- Holds the free edge of a small service panel at the rear of a machine; the panel's other edge is screwed to a frame leg.
- Stands on the end of a slotted rail 40 mm wide. One M8 bolt comes up through the rail, in the middle of the post's foot, and reaches 21 mm above it.
- The panel is 2 mm sheet, 410 mm high from the rail's top. It lies against the post's rear face, which is 20 mm behind the bolt. Its M6 screws sit 40 and 390 mm up, in line with the bolt.
- Panel load: a 1 kg air unit 220 mm up, and a pull of 100 N on its hose.
- 40 pieces a year, indoors.

A 40 x 40 slotted profile answers every interface as it comes. Its core bore sits over the single bolt, its rear face lies 20 mm behind it, and the slot in that face takes the panel's M6 nuts at any height. The work left is a saw cut at each end and one M8 thread, 24 mm deep, in the foot. An angle bracket would need both holes placed and a foot folded or welded.

The bolt alone can bear the hose's pull: 100 N at 220 mm is 22 N m, and over the 20 mm from bolt to edge that asks for 1.1 kN, well within an M8's tightening force. The panel, tied to the leg, keeps the post from turning on its one bolt. At 430 mm the post ends 20 mm above the panel. The upper end stays untapped.

CAD program (build123d, mm):

```python
"""Tray post."""

from functools import cache
from build123d import *

RIGHT = (1, 0, 0)
BACK = (0, 1, 0)
UP = (0, 0, 1)
DOWN = (0, 0, -1)
CUT = Mode.SUBTRACT
CLEAR = {3: 3.4, 4: 4.5, 5: 5.5, 6: 6.6, 8: 9}
SINK = {4: 8, 5: 10, 6: 11, 8: 13.5}
WASHER_SINK = 13.5
GRID, SLOT, LIP = 40, 8, 4.5
SLOT_DEEP, SLOT_WIDE, SLOT_FLOOR = 11, 20, 13.6
CORE, CORE_TAP, SKIN, WEB = 6.8, 24, 3, 3
SEAT = GRID - SLOT_DEEP  # from a joint face to the seat of its screw
HALF, POST = GRID / 2, 2 * GRID
RAIL_Z = 140
SHELF_Z = RAIL_Z + POST
TRAY_Z = SHELF_Z + POST
TRAY_POST_TOP = 730


def at(point, z=UP, x=None):
    """A place at point whose z axis, and x axis if given, point so."""
    return Location(Plane(point, x or (RIGHT if abs(Vector(z).X) < 0.5 else BACK), z))


def spaced(count, pitch):
    return [(k - (count - 1) / 2) * pitch for k in range(count)]


def half_section(outside, inside=()):
    """For a turned piece: outside and inside are (diameter, z) from the bottom up."""
    inside = inside or [(0, outside[0][1]), (0, outside[-1][1])]
    with BuildSketch(Plane.XZ) as half:
        Polygon(*[(d / 2, z) for d, z in [*outside, *inside[::-1]]], align=None)
    return half.sketch


def turned(outside, inside=()):
    with BuildPart() as piece:
        revolve(half_section(outside, inside), Axis.Z)
    return piece.part


T_SLOT = [(SLOT / 2, 1), (-SLOT / 2, 1), (-SLOT / 2, -LIP), (-SLOT_WIDE / 2, -LIP), (-SLOT_WIDE / 2, (SLOT_WIDE - SLOT_FLOOR) / 2 - SLOT_DEEP),
          (-SLOT_FLOOR / 2, -SLOT_DEEP),
          (SLOT_FLOOR / 2, -SLOT_DEEP), (SLOT_WIDE / 2, (SLOT_WIDE - SLOT_FLOOR) / 2 - SLOT_DEEP), (SLOT_WIDE / 2, -LIP), (SLOT / 2, -LIP)]


@cache
def section(across, high):
    """A profile of so many 40 mm cells: a slot to each outer face of a cell, a core bore in it, and a hollow between the cells."""
    w, h = across * GRID, high * GRID
    neck, waist = HALF - SLOT_WIDE / 2 - WEB, SLOT_DEEP
    with BuildSketch() as profile:
        RectangleRounded(w, h, 3)
        for turn, cells, out in ((0, across, h / 2), (90, high, w / 2), (180, across, h / 2), (270, high, w / 2)):
            with Locations(*[Rot(0, 0, turn) * Pos(u, out) for u in spaced(cells, GRID)]):
                Polygon(*T_SLOT, align=None, mode=CUT)
            if cells > 1:
                deep = min(SEAT, out) + 1
                with Locations(*[Rot(0, 0, turn) * Pos(u, out) for u in spaced(cells - 1, GRID)]):
                    Polygon((neck, -SKIN), (-neck, -SKIN), (-neck, -9), (-waist, -13), (-waist, -deep), (waist, -deep), (waist, -13), (neck, -9), align=None,
                            mode=CUT)
        if min(across, high) > 1:
            Rectangle(w - 2 * SEAT, h - 2 * SEAT, mode=CUT)
        with Locations(*cores(across, high)):
            Circle(CORE / 2, mode=CUT)
    return profile.sketch


def cores(across, high):
    xs, ys = spaced(across, GRID), spaced(high, GRID)
    return [(x, y) for x in xs for y in ys if x in (xs[0], xs[-1]) or y in (ys[0], ys[-1])]


def bolt_seats(cells, bolts, **_):
    """For each bolt (size, way to the joint face, offset, z): its size, the place of its head, and the profile's thickness there."""
    for size, way, offset, z in bolts:
        thick = GRID * (cells[0] if way[0] else cells[1])
        side = Vector(0, offset, z) if way[0] else Vector(offset, 0, z)
        yield size, at(side + Vector(way) * (thick / 2 - SEAT), -Vector(way), UP), thick


PROFILE_SINK = {**SINK, 6: WASHER_SINK}


@cache
def stepped(size, sunk):
    """The room of a bolt whose head is sunk so deep."""
    return turned([(CLEAR[size], -SEAT), (CLEAR[size], 0), (PROFILE_SINK[size], 0), (PROFILE_SINK[size], sunk)])


@cache
def plug(d, depth):
    return turned([(d, -depth), (d, 0)])


def slotted(cells, length, bolts=(), taps=(), holes=()):
    """A length of profile along z, with cross holes for its bolts, and cores tapped M8 at the ends named in taps (0 or 1)."""
    with BuildPart() as bar:
        extrude(section(*cells), amount=length)
        cuts = [seat * stepped(size, thick - SEAT) for size, seat, thick in bolt_seats(cells, bolts)]
        cuts += [at((x, y, end * length), UP if end else DOWN) * plug(8, CORE_TAP) for end in taps for x, y in cores(*cells)]
        add(cuts + [place * plug(d, depth) for d, place, depth in holes], mode=CUT)
    return bar.part


TRAY_POST = dict(cells=(1, 1), length=TRAY_POST_TOP - TRAY_Z, taps=(0,))

result = slotted(**TRAY_POST)
```
